At the rear of a robot's wrist motor, a cap must carry the rotor's bearing, an encoder and a cable socket. Datum: motor axis on the cap's outer face, z toward the motor, mm.

- Motor housing: 48 square, its face at z = 7, with a 40.05 bore. Long M3 screws pass through at (±19.5, ±19.5). The windings begin at z = 9.4.
- Bearing 5 × 11 × 5 from z = 2 to 7, its outer ring pressed in; a spring pushes it outward with 12 N.
- A 6 mm magnet on the shaft's end turns between z = -1.5 and 1.5.
- Encoder on the outer face: M2 × 6 screws at (±14, 0), clamping 2.
- Socket holder, flat on the same face at (0, 16): M2 × 6 screws at (±10, 16), clamping 2. The socket in it, 11 along x and 7 along y, stands on the face by its rim. The motor's 2.5 mm lead, and the encoder's wires from the edge y = 24, must reach the socket's underside.
- 100 a year.

The rotor runs true only if the bearing's seat is concentric with the spigot that centres the cap. Both are therefore milled in one set-up, from 6061.

The plate is 48 mm square and 7 mm thick: 5 mm for the bearing and a 2 mm lip behind it that takes the spring's 12 N. The lip's 9 mm bore clears the turning magnet. The seat is 10.99 mm, a light press.

A 39.96 mm spigot, 1.5 mm high, slips into the motor housing and stays 0.9 mm short of the windings.

The socket covers its own wires, so they need a way in beneath it. A channel 9 mm wide and 5 mm deep starts at y = 13 and runs out through the edge. It leaves the 11 mm socket 1 mm of face to stand on at either end. The encoder's wires enter there, and a 4.5 mm hole at (0, 16) brings the motor's lead into it. The four M3 holes are plain, as those screws only pass through.

The model, in CadQuery:

```python
"""Wrist cap. Its outer face lies at z = 80 here, so every z is 80 more than in the brief."""

import math
import cadquery as cq

LEAD_HOLE = 4.5
BEARING_685 = (5, 6.9, 7.3, 11, 5)
LEAD_IN = 0.5
SLIP = 0.04
TIGHT = 0.01
WRIST_BLOCK, WRIST_CORNER, WRIST_SCREWS, WRIST_PILOT, WRIST_SPIGOT, WRIST_LEAD_Y = 48, 4, 19.5, 40, 1.5, 16
WRIST_CAP_Z = 80
WRIST_MOTOR_Z = 87
WIRE_WAY_W, WIRE_WAY_DEPTH, WIRE_WAY_Y, WIRE_WAY_R = 9, 5, (13, 28), 2.5  # in the cap, under the wrist's socket
SMALL_BEARINGS_Z = (82, 105.5)
PITCH = {2: 0.4}
CLEARANCE = {3: 3.4}

WRIST_HOLDER_SCREWS = [(-10, WRIST_LEAD_Y), (10, WRIST_LEAD_Y)]
WRIST_READER_SCREWS = [(14, 0), (-14, 0)]


def drilled(d, depth, wider):
    """A blind hole up from z = 0, with its drill point; wider: the diameter and depth to which it is tapped."""
    return (
        cq.Workplane("XZ")
        .polyline([
            (0, 0),
            (wider[0] / 2, 0),
            (wider[0] / 2, wider[1]),
            (d / 2, wider[1]),
            (d / 2, depth),
            (0, depth + 0.3 * d),
        ])
        .close()
        .revolve(360, (0, 0), (0, 1))
    )


def thread_depth(d, length, grip):
    return math.ceil(length - grip + 1.5 * PITCH[d])


top, seat = WRIST_MOTOR_Z + WRIST_SPIGOT, BEARING_685[3] - TIGHT

cap = (
    cq.Workplane("XY", origin=(0, 0, WRIST_CAP_Z))
    .rect(WRIST_BLOCK, WRIST_BLOCK)
    .extrude(WRIST_MOTOR_Z - WRIST_CAP_Z)
    .edges("|Z")
    .fillet(WRIST_CORNER)
    .faces(">Z")
    .workplane(origin=(0, 0, 0))
    .circle((WRIST_PILOT - SLIP) / 2)
    .extrude(WRIST_SPIGOT)
    .faces(">Z")
    .edges()
    .chamfer(LEAD_IN)
)

bore = (
    cq.Workplane("XZ")
    .polyline([
        (0, top),
        (seat / 2 + LEAD_IN, top),
        (seat / 2, top - LEAD_IN),
        (seat / 2, SMALL_BEARINGS_Z[0]),
        (seat / 2 - 1, SMALL_BEARINGS_Z[0]),
        (seat / 2 - 1, WRIST_CAP_Z),
        (0, WRIST_CAP_Z),
    ])
    .close()
    .revolve(360, (0, 0), (0, 1))
)

wire_way = (
    cq.Workplane("XY", origin=(0, sum(WIRE_WAY_Y) / 2, WRIST_CAP_Z))
    .rect(WIRE_WAY_W, WIRE_WAY_Y[1] - WIRE_WAY_Y[0])
    .extrude(WIRE_WAY_DEPTH)
    .edges("|Z")
    .fillet(WIRE_WAY_R)
)

cap = (
    cap.cut(bore)
    .faces(">Z")
    .workplane(origin=(0, 0, 0))
    .pushPoints([(0, WRIST_LEAD_Y)])
    .hole(LEAD_HOLE)
    .faces(">Z")
    .workplane(origin=(0, 0, 0))
    .rect(2 * WRIST_SCREWS, 2 * WRIST_SCREWS, forConstruction=True)
    .vertices()
    .hole(CLEARANCE[3])
    .cut(wire_way)
)

depth = thread_depth(2, 6, 2)
tapped_hole = drilled(2 - PITCH[2], depth + 3 * PITCH[2], (2, depth))
for x, y in WRIST_READER_SCREWS + WRIST_HOLDER_SCREWS:
    cap = cap.cut(tapped_hole.translate((x, y, WRIST_CAP_Z)))

result = cap
```
